On a horn a horizontal tube, 14 mm outside, passes behind an upright slide tube of 15 mm. Their axes cross at right angles, 18 mm apart. The upright tube guides a sliding leg and has to stay straight, so this part ties it to the horizontal one at the crossing.

With the horizontal tube's axis as datum, the part fills the space from 7 to 10.5 mm toward the player. Both walls are about 0.5 mm thick and mustn't be dented. It is soldered in place, takes only handling loads, and gets sweat and breath water. The yearly need is 600.

The clear space is 3.5 mm. A strut with feet and a waist would have almost no waist left at that length, so I keep a plain 6 mm round of free-cutting brass, turned and then hollowed at both ends.

The hollows are cut at right angles to each other, because the tubes cross. That also fixes how the part sits: it can't turn once both tubes are in their hollows.

Between the hollows it measures 3.4 mm, which leaves 0.05 mm at each end for solder. Both hollows have an 8 mm radius, slightly more than either tube. The slug bears near its middle and not on its rim, so it doesn't mark the thin walls. The gap at its edge is about 0.14 mm on the smaller tube, which solder still fills.

CAD program (FreeCAD, mm):

```python
"""Cross stay. The origin is its middle, 8.75 mm from the horizontal tube's axis; x runs along that tube, z toward the player."""

import FreeCAD as App
import Part
from FreeCAD import Vector

WALL = 0.5
TUBE_D = 14
GAP = 0.1
VALVE_Y = 28
THIRD_Y = 10
STAY_FOOT_D = 6
COPE = 1


def stay(length, r0, r1, crossed=False):
    """A plain round, length long between its hollows. These have radii r0 and r1 and run along x; crossed: the second runs along y."""
    coped = Part.makeCylinder(STAY_FOOT_D / 2, length + 2 * COPE, Vector(0, 0, -length / 2 - COPE))
    # These directions keep the tubes' seams out of the hollows
    for z, r, axis in ((-length / 2 - r0, r0, Vector(-1, 0, 0)),
                       (length / 2 + r1, r1, Vector(0, 1, 0) if crossed else Vector(1, 0, 0))):
        tube = Part.makeCylinder(r, 2 * STAY_FOOT_D, Vector(0, 0, z) - axis * STAY_FOOT_D, axis)
        coped = coped.cut(tube)
    return coped


STAYS = {  # length, radii of the two copes
    "cross": (VALVE_Y - THIRD_Y - TUBE_D - WALL - GAP, 8, 8, True)}


result = stay(*STAYS["cross"])
Part.show(result)
```
